The two body shells of our companion robot leave a 5 mm gap round the waist. I need the dark piece that closes it and keeps the shells' edges in line.

Datum: the floor under the head's centre, y to the rear, z up. The middle of the gap runs at z 108 in front (y −98), 103 at y −45, 75 at y 2, and 50 from y 60 to the back. The shells' walls are 2.5 mm thick, and their outline there is about 249 mm wide and 248 deep. In front a screen unit, 190 mm wide and centred, interrupts the gap; the walls of its tray reach out to 3 mm beyond its sides, behind the skin.

The upper shell is lowered straight down onto the piece. It carries no more than a hand's pressure on the seam. Indoor use; 10,000 a year.

The gap climbs and falls, so a strip would have to be bent edgewise as well. I mould the band in ABS to its final shape: a horseshoe whose two ends stop at the screen unit.

- The visible face fills the 5 mm between the shells and lies 0.4 mm under their skin, so a small mismatch of the edges doesn't catch a hand.
- Behind it a lip rises 2.6 mm inside the upper shell, and another drops as far inside the lower one. They keep both edges in line.
- Each lip has 0.15 mm of play to the wall at its root and 0.35 at its tip, which leads the upper shell on as it comes down.
- The lips are cut back where the tray's walls stand.

Apart from a strip 1 mm high in the middle, the faces lean away from the middle line. The mould parts along that line and needs no slides. The band is as high as the gap, so the shells trap it without squeezing it, and the lips keep it from coming out. It has no screws.

The part in CadQuery (millimetres):

```python
"""Waist band."""

import math
import cadquery as cq

X = cq.Vector(1, 0, 0)
DRAFT = 1
SEAM = 0.25
WALL = 2.5
BODY_ROWS = [
    (-92, 14, 116, 14, 108, 3.1, 2.8),
    (-100, 17, 123, 17, 114.5, 3.1, 2.8),
    (-105.5, 25, 129.5, 25, 120, 3.2, 2.8),
    (-109, 37, 134.5, 36, 123.5, 3.3, 2.8),
    (-111.5, 52, 136, 48, 124.5, 3.4, 2.8),
    (-112, 78, 136, 78, 124.5, 3.5, 2.8),
    (-112, 106, 135.5, 108, 124.5, 3.5, 2.8),
    (-108, 130, 135, 140, 124.5, 3.6, 2.78),
    (-102.5, 152, 133.5, 174, 124, 3.7, 2.7),
    (-96, 169, 131.5, 204, 121.5, 3.5, 2.6),
    (-90.5, 181, 127.5, 229, 117, 3, 2.45),
    (-84.5, 190.5, 123, 249, 111.5, 2.5, 2.25),
    (-79.5, 197, 119, 263, 106, 2.15, 2.1),
    (-77.5, 204, 116, 272, 102, 2, 2),
    (-76.5, 211, 112.5, 279, 100, 2, 2),
    (-74, 217.5, 106.5, 283, 96, 2, 2),
    (-68, 224, 98, 284.5, 88.5, 2, 2),
    (-59, 231.5, 87, 285, 78, 2, 2),
]
BAND_PATH = [(-140, 108), (-98, 108), (-70, 107), (-45, 103), (-20, 93), (2, 75), (16, 60), (32, 51), (60, 50), (160, 50)]  # y, z
BAND_HEIGHT, BAND_LIP, BAND_SUNK = 5, 2.6, 0.4
SCREEN_AT, SCREEN_TILT = (0, -108, 108), 8
TABLET_HALF, TABLET_TOP, TABLET_BOTTOM, TABLET_SIDE_R = 95, 61, 64, 215
TABLET_CORNER = 14
TRAY_ROOM = (0.9, 2.8, -0.3)
TRAY_WALL = 2
SCREEN = cq.Location(SCREEN_AT, (90 - SCREEN_TILT, 0, 0))


def tan(angle):
    return math.tan(math.radians(angle))


def polar(radius, angle):
    return radius * math.cos(math.radians(angle)), radius * math.sin(math.radians(angle))


def smooth(rows, steps):
    """More rows between the given ones, on curves that never overshoot them."""
    ends = [[2 * a - b for a, b in zip(rows[k], rows[k + way])] for k, way in ((0, 1), (-1, -1))]
    padded, out = [ends[0], *rows, ends[1]], []

    def slope(a, b, c):
        return 2 * (b - a) * (c - b) / (c - a) if (b - a) * (c - b) > 0 else 0

    for k in range(len(rows) - 1):
        for t in (i / steps for i in range(steps)):
            out.append([
                (1 - t) ** 2 * ((1 + 2 * t) * b + t * slope(a, b, c)) + t * t * ((3 - 2 * t) * c + (t - 1) * slope(b, c, d))
                for a, b, c, d in zip(*padded[k : k + 4])
            ])
    return [*out, rows[-1]]


BAND_LINE = smooth(BAND_PATH, 3)


def band_z(y):
    return next(p + (q - p) * (y - a) / (b - a) for (a, p), (b, q) in zip(BAND_LINE, BAND_LINE[1:]) if y <= b)


def body_ring(row, count=48):
    """Points round one row. The skin leans in by the draft above and below the waist band."""
    front_y, front_z, rear_y, rear_z, half, front_n, rear_n = row
    middle = cq.Vector(0, (front_y + rear_y) / 2, (front_z + rear_z) / 2)
    reach = cq.Vector(0, (rear_y - front_y) / 2, (rear_z - front_z) / 2)
    points = []
    for c, s in (polar(1, 360 * k / count) for k in range(count)):
        n = rear_n if c > 0 else front_n
        point = middle + (X * (half * s) + reach * c) * (abs(s) ** n + abs(c) ** n) ** (-1 / n)
        lean = abs(point.z - band_z(point.y)) * min(max((204 - front_z) / 35, 0), 1)
        points.append(point - cq.Vector(s, c, 0) * (lean * tan(DRAFT)))
    return points


def closed_spline(points):
    return cq.Edge.makeSpline(points, periodic=True, parameters=list(range(len(points) + 1)))


def body(inset):
    """The body as one solid, from its underside to the neck, with its skin set in by inset."""
    rows = smooth(BODY_ROWS, 2)
    grid, wires = [body_ring(row) for row in rows], []
    for i, ring in enumerate(grid):
        below, above, count = grid[max(i - 1, 0)], grid[min(i + 1, len(grid) - 1)], len(ring)
        inward = [(ring[(k + 1) % count] - ring[k - 1]).cross(above[k] - below[k]).normalized() for k in range(count)]
        if i in (0, len(grid) - 1):
            square = (ring[0] - ring[count // 2]).cross(X).normalized() * (1 if i else -1)
            inward = [way + square * (1 - way.dot(square)) for way in inward]
        points = [point + way * inset for point, way in zip(ring, inward)]
        wires.append(cq.Wire.assembleEdges([closed_spline(points)]))
    return cq.Workplane(obj=cq.Solid.makeLoft(wires))


def below_band(rise):
    """All that lies under the middle line of the waist band, lifted by rise."""
    line = [(y, z + rise) for y, z in BAND_LINE]
    (start_y, start_z), (end_y, end_z) = line[0], line[-1]
    return (
        cq.Workplane("YZ", origin=(-200, 0, 0))
        .spline(line)
        .lineTo(end_y + 60, end_z)
        .lineTo(220, -60)
        .lineTo(-200, -60)
        .lineTo(start_y - 60, start_z)
        .close()
        .extrude(400)
    )


def tablet_outline(side):
    """The tablet's barrel-sided outline, drawn in by so much all round."""
    top, bottom = TABLET_TOP - side, side - TABLET_BOTTOM
    middle = (TABLET_TOP - TABLET_BOTTOM) / 2
    right = [(TABLET_HALF - side - (y - middle) ** 2 / (2 * TABLET_SIDE_R), y) for y in (bottom, middle, top)]
    left = [(-x, y) for x, y in reversed(right)]
    return (
        cq.Sketch()
        .arc(*right)
        .segment(right[2], left[0])
        .arc(*left)
        .segment(left[2], right[0])
        .assemble()
        .vertices()
        .fillet(TABLET_CORNER - side)
        .reset()
    )


def tablet_opening(gap=SEAM):
    return cq.Workplane(cq.Plane(SCREEN)).workplane(offset=-27).placeSketch(tablet_outline(-gap)).extrude(150)


def band_ring(inset, rise, count=120):
    """The line round the body, so far inside its skin and so far above the middle of the waist band."""
    rim = body(inset).intersect(below_band(rise)).faces("%EXTRUSION").edges().val()
    points = [rim.positionAt(k / count) for k in range(count)]
    if points[count // 4].x < 0:  # every ring runs the same way round
        points = points[:1] + points[:0:-1]
    return closed_spline(points)


half = [(BAND_SUNK, 0.5), (BAND_SUNK + 0.15, BAND_HEIGHT / 2), (WALL + 0.15, BAND_HEIGHT / 2)]
half += [(WALL + inset, BAND_HEIGHT / 2 + BAND_LIP) for inset in (0.35, 1.4)] + [(WALL + 1.9, 0.5)]  # a lip stands inside both shells
rings = [band_ring(inset, rise) for inset, rise in half] + [band_ring(inset, -rise) for inset, rise in reversed(half)]
skin = cq.Shell.makeShell([cq.Face.makeRuledSurface(*pair) for pair in zip(rings, rings[1:] + rings[:1])])
band = (
    cq.Workplane(obj=cq.Solid.makeSolid(skin))
    .cut(tablet_opening())
    .cut(body(WALL + 0.05).intersect(tablet_opening(TRAY_ROOM[0] + TRAY_WALL + 1)))  # its lip ends at the tray's walls
)

result = band
```
